Two battery packs feed the eight arms of a drone through this positive conductor. Take the hub's centre as origin, with x along the diagonal to the first pack's fuse. Each pack brings 95 A in hover and 272 A at peak, by an M8 bolt at (108, -23) mm or its opposite at (-108, 23). Eight sockets take 68 A each at peak; their faces stand at radius 56 mm, at 22.5 degrees and every 45 from there, and a 4.5 mm pin points 6 mm inward from each, to be soldered. Posts for 3.5 mm screws stand at radius 25 mm, at 0 and 180 degrees, round an 8 mm centre post. Two 2 mm wires tap in at radius 48 mm, at 82 and 98 degrees. The return conductor runs 11 mm below, its feeds along the x axis; compasses nearby need the two currents to overlap. One per aircraft, 50 a year.

All connections lie in one plane, so a single flat piece can join them, with no further joint between the feed bolts and the sockets. It is cut from 2 mm copper and tinned for soldering.

A ring from radius 40 to 56 mm gives every socket two paths. Eight notches, 4.6 mm wide and 6 mm deep, take the pins, so that solder grips them on three sides. Behind a notch 10 x 2 mm remains. Half a pack's peak, 136 A, gives 6.8 A/mm² there, and hover about 2.4.

The feed tabs are 20 mm wide and carry the whole 272 A at the same density. Each follows the x axis to 72 mm, over the return feed, so that their fields largely cancel, and only then turns aside to its bolt, which has a 9 mm hole.

Two tabs inside the ring, 11 mm wide with 4 mm holes, reach the posts. They carry no feed current, so the plastic-thread screws stay out of the power path. Two 2 mm holes take the tap wires.

The part in CadQuery (millimetres):

```python
"""Busbar."""

import math
import cadquery as cq

ARMS = 8
FIRST_ARM = 22.5  # degrees from +x
CLEAR = {3: 3.4, 4: 4.5, 5: 5.5, 6: 6.6, 8: 9}  # clearance holes, ISO 273
FEED_WIRE_D = 2
BUS_T = 2
BUS_R, BUS_SCREW_R, BUS_TAB, BUS_TAP_R = (40, 56), 25, (20, 11), 48  # tabs: for the feed, for a screw
SCREW_TURNS = (0, 45)
TAP_TURNS = (82, 98)
XT90_PIN = (4.5, 6)
FUSE_AT, RETURN_AT, TAB_KNEE = (108, -23), (135, 0), 72  # along and across that diagonal: the fuse's inner bolt, the minus bolt, and where the plus tab turns aside


def polar(radius, angle):
    return radius * math.cos(math.radians(angle)), radius * math.sin(math.radians(angle))


def strip(points, width):
    """A band with round ends through those points."""
    band = cq.Workplane("XY")
    for (ax, ay), (bx, by) in zip(points, points[1:]):
        length = math.hypot(bx - ax, by - ay)
        angle = math.degrees(math.atan2(by - ay, bx - ax))
        band = band.moveTo((ax + bx) / 2, (ay + by) / 2).slot2D(length + width, width, angle).extrude(BUS_T)
    return band


FEED_TABS = ([(BUS_R[0], 0), (TAB_KNEE, 0), FUSE_AT], [(BUS_R[0], 0), RETURN_AT])  # plus, minus
tab = FEED_TABS[0]
screw_turn = SCREW_TURNS[0]

feed = strip(tab, BUS_TAB[0])
bar = (
    cq.Workplane("XY")
    .circle(BUS_R[1])
    .extrude(BUS_T)
    .union(feed)
    .union(feed.rotate((0, 0, 0), (0, 0, 1), 180))
    .moveTo(0, 0)
    .circle(BUS_R[0])
    .cutBlind(BUS_T)
    .polarArray((BUS_R[0] + BUS_SCREW_R) / 2, screw_turn, 360, 2)
    .slot2D(BUS_R[0] - BUS_SCREW_R + BUS_TAB[1], BUS_TAB[1])
    .extrude(BUS_T)
    .polarArray(BUS_R[1], FIRST_ARM, 360, ARMS)
    .rect(2 * XT90_PIN[1], XT90_PIN[0] + 0.1)
    .cutBlind(BUS_T)
)
for places, d in (
    ([tab[-1], (-tab[-1][0], -tab[-1][1])], CLEAR[8]),
    ([polar(BUS_SCREW_R, screw_turn + half) for half in (0, 180)], 4),
    ([polar(BUS_TAP_R, turn) for turn in TAP_TURNS], FEED_WIRE_D),
):
    bar = bar.pushPoints(places).circle(d / 2).cutBlind(BUS_T)

result = bar
```
